Where a moving column slides out of a fixed sleeve on a lab machine, an open gap of 8.5 to 10.5 mm would take in fingertips and drips. This part closes it. With the middle of the sleeve as datum, the sleeve is 170 mm wide in x and 160 mm deep in y, and has M6 threads in its top face at x ±76, y ±71. The anodised aluminium column reaches x ±71 and from y -68 to 66; its front corners have a 10 mm radius, its rear ones 1 mm. It travels 362 mm at 20 mm/s and must not be scratched. The machine's head comes down to 28 mm above the sleeve. Nothing may stand out more than 0.5 mm beyond the sleeve's sides, because the machine's deck is lifted on and off past them in a notch 171 mm wide. Yearly need: 150.

The part runs beside an anodised face, so I make it of acetal, which slides dry and does not scratch the column. It is a flat ring cut from 4 mm sheet, and with its screws it stays well under the 28 mm left by the head.

The opening follows the column with 0.5 mm on every side, including the round front corners and the nearly square rear ones. That shuts out fingers and most drips without adding drag to the lift. A film of liquid can still creep through, since there is no soft lip.

Outside, the ring matches the sleeve's 170 x 160 mm, so an edge stands proud only by as much as the ring is shifted on its screws, 0.3 mm at most, and the deck still passes. Its sides are 11.5 to 13.5 mm wide. Four 6.6 mm holes give the M6 screws some play, and the ring is centred on the column before they are tightened.

The part in CadQuery (millimetres):

```python
"""Column wiper. The middle of the sleeve is at x = 0, y = 180, and its top face at z = 0."""

import cadquery as cq

CLEAR = {3: 3.4, 4: 4.5, 5: 5.5, 6: 6.6, 8: 9}


def corners(dx, dy, at=(0, 0)):
    return [(at[0] + i * dx, at[1] + j * dy) for i in (-1, 1) for j in (-1, 1)]


COLUMN_Y = 180
SLEEVE_W = 170
SLEEVE_D = 160
SLEEVE_R = 10
SLEEVE_PORTS, WIPER_T = corners(76, 71, (0, COLUMN_Y)), 4
INNER_W = 142
INNER_FRONT = 112
INNER_BACK = 246
INNER_R = 10


def inner(height, grow=0):
    """Round in front, nearly square behind."""
    return (
        cq.Workplane("XY")
        .pushPoints([(0, (INNER_FRONT + INNER_BACK) / 2)])
        .rect(INNER_W + 2 * grow, INNER_BACK - INNER_FRONT + 2 * grow)
        .extrude(height)
        .edges("|Z and <Y")
        .fillet(INNER_R + grow)
        .edges("|Z and >Y")
        .fillet(1 + grow)
    )


wiper = (
    cq.Workplane("XY")
    .pushPoints([(0, COLUMN_Y)])
    .rect(SLEEVE_W, SLEEVE_D)
    .extrude(WIPER_T)
    .edges("|Z")
    .fillet(SLEEVE_R)
    .cut(inner(WIPER_T, 0.5))
    .faces(">Z")
    .workplane(origin=(0, 0, 0))
    .pushPoints(SLEEVE_PORTS)
    .hole(CLEAR[6])
)

result = wiper
```
